This is the pivot for the hook that locks a centrifuge's lid. It stands square on an upright steel bracket, 2.28 mm thick, with a 4.2 mm hole on the pivot's axis; that face is the datum. The hook is 2.66 mm thick with a 5.0 mm reamed bore, and its middle runs 16.8 mm from the face. Directly outside it, from 18.3 to 20.6 mm, comes a steel stay with a 5.3 mm hole, which supports the far end and must not slip off.

The hook swings 8 degrees each time the lid opens or shuts, and pulls across the post with up to 130 N. It should turn freely without grease and keep its place sideways within half a millimetre. The inside is dry, but the room's air may be damp. We build 4,000 machines a year.

A stepped pin from bar does this in one piece, turned in stainless 303, which cuts well and won't rust in the hook's bore.

The body is 7.94 mm thick and ends in a shoulder at 15.3 mm. From there a 4.94 mm pin carries hook and stay. Between shoulder and stay the hook has 3.03 mm for its 2.66 mm thickness, so it can shift by less than 0.4 mm. A groove at 20.8 mm takes a standard clip, which keeps the stay on.

An M4 thread, 7.2 mm deep, pulls the body's flat end against the bracket. The drilling stops at 10 mm, so the thin pin stays solid.

Even if the stay gave no support, the tapped body would see 130 × 16.8 / 46 = 47 MPa at the bracket. The chamfered tip helps the hook and stay on.

CAD program (CadQuery, mm):

```python
"""Hook post."""

import cadquery as cq

POST_D, POST_BODY, POST_PIN, POST_GROOVE, POST_L, POST_TAP, POST_DRILL = 7.94, 15.3, 4.94, 20.8, 23.2, 7.2, 9


def turned(*profile):
    """A solid of revolution about z from (r, z) corners."""
    return cq.Workplane("XZ").polyline(profile).close().revolve(360, (0, 0), (0, 1))


r, pin = POST_D / 2, POST_PIN / 2

result = turned((2, 0), (r, 0), (r, POST_BODY), (pin, POST_BODY), (pin, POST_GROOVE), (2, POST_GROOVE), (2, POST_GROOVE + 0.8), (pin, POST_GROOVE + 0.8), (pin, POST_L - 0.3),
              (pin - 0.3, POST_L), (0, POST_L), (0, POST_DRILL + 1), (1.65, POST_DRILL), (1.65, POST_TAP), (2, POST_TAP))
```
